This part turns the current of a breaker pole into a pull on a steel armature, strong enough at about 2,500 A to trip the breaker. From the trip bar's axis (y toward the load end, z downward), the pole's conductor rises as a strip 14 mm wide between y 14.5 and 18.5, flat from z 21 to 25, and turns outward above that with its underside at z 17; the floor is at z 33, a bimetal 16 mm wide stands on the strip's near side, and two bosses 8.3 mm in diameter stand at y 23, 13.5 mm either side of the centreline. The armature, 22.6 mm wide, hangs from z 10 to 28 with its near face at y 5.5 and swings 12° about the axis toward the conductor; 6,000 yokes a year are needed.

A U of 3 mm steel round three sides of the conductor leads its field to the armature. The back lies against the strip and is 11.5 mm high, which keeps it 0.5 mm off the floor and 4 mm under the conductor's outward leg. The legs stand 17 mm apart inside, 0.5 mm clear of the bimetal on each side.

Both legs rise past the back to z 10, because the armature's gap is smallest near its axis. Their faces slope by 12°, so the armature lands flat on them.

Each leg is narrowest just above the back, at 4.8 x 3 mm. The gap there averages 3.3 mm, and at the crest of 2,500 A, which is 3,540 A, the field is 0.67 T. The 2.8 x 9.7 mm of face above then sends 0.67 x 27 / 14.4 = 1.3 T through that neck. Flux that leaks straight across from leg to leg, 0.26 T over 52 mm2, adds 0.26 x 52 / 14.4 = 0.9 T. That makes 2.2 T, and steel saturates at about 2 T, so at each crest the neck holds the field about a tenth lower. The trip current still awaits a type test.

The bends have an inside radius of 1.5 mm. Their rounded outsides pass the bosses with 0.2 mm to spare, where square corners would strike them. A progressive die notches and forms the yoke, which is then nickel plated.

The part in OpenSCAD (millimetres):

```openscad
// Magnet yoke. Its legs rise beside the conductor toward the trip bar, where the gap is least: it trips at about 2,500 A.
// Here y runs toward the line end and z up from the breaker's back; the trip bar's axis lies at y -35, z 38.

$fn = 96;
eps = 0.01;

MAIN_SPLIT = 38;
STRAP_T = 4;
LOAD_RISER = -51.5;
TRIP_BAR = [-35, MAIN_SPLIT];
TRIP_TURN = 12;
ARMATURE_Y = -5.5;
MAGNET_T = 3;
MAGNET_W = 23;
MAGNET_Z = 5.5;
MAGNET_H = 11.5;
MAGNET_TOP = 28;

POLE_FACE = [for (z = [MAGNET_Z, MAGNET_TOP])
    [TRIP_BAR[0] + ARMATURE_Y / cos(TRIP_TURN) + (z - TRIP_BAR[1]) * tan(TRIP_TURN), z]]; // the armature lands flat on it
MAGNET_BACK = LOAD_RISER - STRAP_T / 2 - MAGNET_T;

waist = MAGNET_Z + MAGNET_H;
leg_r = 2;
leg_back = LOAD_RISER + 2;

function arc(centre, r, from, to) =
    let (n = $fn / 4)
    [for (i = [0 : n]) centre + r * [cos(from + (to - from) * i / n), sin(from + (to - from) * i / n)]];

// A rectangle with its two back corners rounded.
module round_back(w, back, front, r) {
    hull() {
        for (x = [-1, 1])
            translate([x * (w / 2 - r), back + r])
                circle(r);
        translate([-w / 2, front - 1])
            square([w, 1]);
    }
}

// The sheet, folded to a U.
module folded() {
    difference() {
        round_back(MAGNET_W, MAGNET_BACK, TRIP_BAR[0], MAGNET_T * 3 / 2);
        round_back(MAGNET_W - 2 * MAGNET_T, MAGNET_BACK + MAGNET_T, TRIP_BAR[0] + eps, MAGNET_T / 2);
    }
}

// The side view, y across and z up.
module leg() {
    polygon(concat(
        [[MAGNET_BACK - eps, MAGNET_Z]],
        POLE_FACE,
        arc([leg_back + leg_r, MAGNET_TOP - leg_r], leg_r, 90, 180),
        arc([leg_back - leg_r, waist + leg_r], leg_r, 0, -90),
        [[MAGNET_BACK - eps, waist]]
    ));
}

module yoke() {
    intersection() {
        linear_extrude(MAGNET_TOP + eps)
            folded();
        rotate([90, 0, 90])
            linear_extrude(2 * MAGNET_W, center = true)
                leg();
    }
}

yoke();
```
